Around the spinning laser head of a robot vacuum, a ring must close the gap between head and deck and carry the feet of the turret's cap. Measure from the head's axis and the floor. The head has a radius of 36.5 and turns at 320 rpm. The deck's opening has a radius of 48.6, with the deck's top at z 74. Four posts, 8 mm across, stand below at radius 41.8, 90 degrees apart, tops at z 74.5. The cap's four pillars, 5.1 mm wide at their lower ends, come down on the same places and end at z 78.5; 2.2 mm screws rise through the posts into them. The scanner looks out above z 77. Two thin wires come down from the cap near (0, 38) and go on through the base at (6, 38). Knocks on the cap pass through this ring. Yearly need: 100,000.

The posts and the scanner's view leave the space from z 74.5 to 77, so the collar is a flat ring 2.5 mm thick. It is moulded in PC-ABS, which takes a knock on the cap better than plain ABS.

The bore has a radius of 37.7, which leaves 1.2 mm round the spinning head. The outside, at radius 48, leaves 0.6 mm to the deck's opening. A lip there hangs down to z 73, 1 mm below the deck's top, so little can be seen through the gap.

Four raised feet, 1.5 mm high, meet the pillars at z 78.5 and continue their shape, so the joint lies above the ring's surface. Each has a clearance hole, and the screw clamps post, collar and pillar together. A notch in the bore lets the two wires through, but it is open toward the spinning head: left loose, they would pass little more than 1 mm from it, with nothing to hold them off. So once the cap is screwed on, they are drawn straight from below, and a dab of hot-melt glue fixes them to the notch's outer wall, at y 39.2, which leaves about 2 mm to the head. The dab stays within the notch, clear of the head and of the scanner's view. Everything draws up or down, so the mould needs no slides.

CAD program (CadQuery, mm):

```python
"""Turret collar."""

from math import radians, tan
import cadquery as cq

DEEP = 0.6
CLEAR_2 = 1.2
DECK = 74
CAP_R, SLOT_LOW, SLOT_CORNER, PILLAR_R, PILLAR_W = 45.5, 77, 1.5, 41.8, 5.4
COLLAR_R, COLLAR_UNDER, HOOD_R = 48, 74.5, 36.5
HALO_LEAD = (6, 38.2)


def lean(height, draft=DEEP):
    return height * tan(radians(draft))


def turned(*profile):
    """A profile of (r, z), revolved about z."""
    return cq.Workplane("XZ").polyline(profile).close().revolve(360, (0, 0), (0, 1))


def pillar():
    """The foot of a pillar's face, which is flush with the cap's wall and blended into the slots' edges."""
    top = SLOT_LOW + SLOT_CORNER
    half = [(5, SLOT_LOW - 1), (5, SLOT_LOW), (PILLAR_W / 2 - 0.1, SLOT_LOW), (PILLAR_W / 2 - 0.15, top)]
    wall = turned((CAP_R - 2.45, top), (CAP_R - 2.5, SLOT_LOW), (CAP_R - 1, SLOT_LOW), (CAP_R - 1.05, top))
    return (
        cq.Workplane("YZ", origin=(35, 0, 0))
        .polyline(half + [(-y, z) for y, z in half[::-1]])
        .close()
        .extrude(15)
        .edges(cq.selectors.BoxSelector((34, -3, SLOT_LOW - 0.1), (51, 3, SLOT_LOW + 0.1)))
        .fillet(SLOT_CORNER - 0.2)
        .intersect(wall)
    )


collar = (
    turned(
        (HOOD_R + 1.2, COLLAR_UNDER),
        (COLLAR_R - 1.7, COLLAR_UNDER),
        (COLLAR_R - 1.7, DECK - 1),
        (COLLAR_R, DECK - 1),
        (COLLAR_R - 0.1, SLOT_LOW),
        (HOOD_R + 1.2, SLOT_LOW),
    )
    .faces(">Z")
    .edges(cq.selectors.RadiusNthSelector(-1))
    .fillet(1.4)
)

# the pillars' blended feet
foot = pillar().union(
    cq.Workplane("XY", origin=(0, 0, SLOT_LOW)).center(PILLAR_R, 0).circle(2.22).extrude(SLOT_CORNER)
)
for angle in (0, 90, 180, 270):
    collar = collar.union(foot.rotate((0, 0, 0), (0, 0, 1), angle))

depth = SLOT_LOW + SLOT_CORNER - COLLAR_UNDER
holes = (
    cq.Workplane("XY", origin=(0, 0, COLLAR_UNDER))
    .polarArray(PILLAR_R, 0, 360, 4)
    .circle(CLEAR_2 + lean(depth))
    .extrude(depth, taper=DEEP)
)
collar = collar.cut(holes)

# way for the two wires from the cap, which are glued to its outer wall
way = (
    cq.Workplane("XY", origin=(-2, HOOD_R - 1, COLLAR_UNDER))
    .rect(HALO_LEAD[0] + 3.5, HALO_LEAD[1] - HOOD_R + 2, centered=False)
    .extrude(SLOT_LOW - COLLAR_UNDER)
    .edges("|Z")
    .fillet(0.6)
)
collar = collar.cut(way)

result = collar
```
